- Leads one pole of a drone's battery socket to its power board.
- Current: 200 A for minutes, 480 A for seconds, at 51.8 V.
- Datum: the centre of the socket pole's upright contact face, 19 mm across, with an M8 thread.
- Two board terminals with M8 threads share the current. Their tops are level, 14 mm square, 31.9 mm below the datum, and 25 and 41 mm out from the pole's face.
- The other pole's bar runs parallel, 36 mm away between centre lines.
- The bay is open to rain and spray mist, so nothing live may lie bare.
- A silicone cap, 15.6 mm across at its foot, covers the head of each M8 screw.
- The bar comes off with the screws when the board is changed.
- 2,000 a year.

An upright face and two level ones ask for a simple L. I cut it from 3 mm copper, 20 mm wide, and bend it once at an inner radius of 3 mm.

The full section is 60 mm², so 200 A is 3.3 A/mm². Beside a 9 mm screw hole 33 mm² remain, or 6 A/mm² over a few millimetres, which the copper on either side cools. Over some 70 mm of path the bar loses about 1 W. A cable would need three lugs and wouldn't hold its shape between terminals 16 mm apart.

The width also covers the 19 mm pole face, and leaves 16 mm to the other bar. The ends run 10 mm past the centres of the outer holes.

The bar is tinned, then powder-coated for insulation with the contact faces masked. A 14 mm circle under each screw's head is masked too, as the coat would creep there and let the joint loosen and heat. The screws' caps cover these circles. The 9 mm holes give each M8 screw some play, which takes up errors between socket and board.

The model, in build123d:

```python
"""Bus bar. From a pole of the battery's socket down to two terminals of the power board.

The datum, the centre of the pole's contact face, lies at (0, -273, 16). z points up, and the foot runs out from the pole toward -y.
"""

from math import radians, tan
from build123d import *

BULKHEAD_Y = -232
TRAY_Z = -36
BOARD_T = 1.6
BOARD_LIFT = 5.5
SOCKET_D = 36
CUT = Mode.SUBTRACT
UP = (0, 0, 1)
OUT = (1, 0, 0)
LEFT = (0, 1, 0)
RIGHT = (0, -1, 0)


def outline(points):
    """A sketch through corners (u, v) or (u, v, radius)."""
    with BuildSketch() as sketch:
        Polygon(*[p[:2] for p in points], align=None)
        for p in points:
            if len(p) > 2 and p[2]:
                fillet(sketch.vertices().sort_by_distance((p[0], p[1], 0))[0], p[2])
    return sketch.sketch


def inset(points, by):
    """The outline with its edges moved inward, all by one distance or each by its own."""
    count = len(points)
    moves = by if isinstance(by, (list, tuple)) else [by] * count
    corners = [Vector(*p[:2]) for p in points]
    hand = 1 if sum(a.cross(b).Z for a, b in zip(corners, corners[1:] + corners[:1])) > 0 else -1
    ways = [(b - a).normalized() for a, b in zip(corners, corners[1:] + corners[:1])]
    moved = []
    for k, corner in enumerate(corners):
        turn = hand * ways[k - 1].cross(ways[k]).Z
        p = corner + (ways[k] * moves[k - 1] - ways[k - 1] * moves[k]) / turn
        radius = max(points[k][2] - min(moves[k - 1], moves[k]) * (1 if turn > 0 else -1), 0.5) if len(points[k]) > 2 and points[k][2] else 0
        moved.append((p.X, p.Y, radius))
    return moved


def across(axis, at):
    """The sketch plane square to an axis: X shows (y, z), Y shows (x, z), Z shows (x, y)."""
    return {"X": Plane.YZ.offset(at), "Y": Plane.XZ.offset(-at), "Z": Plane.XY.offset(at)}[axis]


def lofted(axis, sections, mode=Mode.ADD):
    return loft([across(axis, at) * outline(points) for at, points in sections], ruled=True, mode=mode)


def prism(axis, points, start, end, draft=0, mode=Mode.ADD):
    """An extrusion along an axis; with draft it narrows toward its end."""
    if draft:
        return lofted(axis, [(start, points), (end, inset(points, abs(end - start) * tan(radians(draft))))], mode)
    return extrude(across(axis, start) * outline(points), end - start, dir={"X": OUT, "Y": LEFT, "Z": UP}[axis], mode=mode)


def turned(points, at=(0, 0, 0), along=UP, mode=Mode.ADD):
    """A body of revolution through corners (radius, height)."""
    axes = Plane(at, z_dir=along)
    return revolve(Plane(at, x_dir=axes.x_dir, z_dir=-axes.y_dir) * outline(points), Axis(at, along), mode=mode)


def rod(at, along, d, length, draft=0, mode=Mode.ADD):
    return turned([(0, 0), (d / 2, 0), (d / 2 - length * tan(radians(draft)), length), (0, length)], at, along, mode)


POLE_Y = BULKHEAD_Y - SOCKET_D - 5
POLE_Z = 16
TERMINALS_Y = (-298, -314)
TERMINAL_H = 13
BUS_W, BUS_T, BUS_Z = 20, 3, TRAY_Z + BOARD_LIFT + BOARD_T + TERMINAL_H

t, end, top = BUS_T, TERMINALS_Y[-1] - BUS_W / 2, POLE_Z + BUS_W / 2
with BuildPart() as bar:
    prism("X", [(POLE_Y, top), (POLE_Y, BUS_Z, 2 * t), (end, BUS_Z), (end, BUS_Z + t), (POLE_Y - t, BUS_Z + t, t), (POLE_Y - t, top)], -BUS_W / 2, BUS_W / 2)
    rod((0, POLE_Y, POLE_Z), RIGHT, 9, t, mode=CUT)
    for y in TERMINALS_Y:
        rod((0, y, BUS_Z), UP, 9, t, mode=CUT)

result = bar.part
```
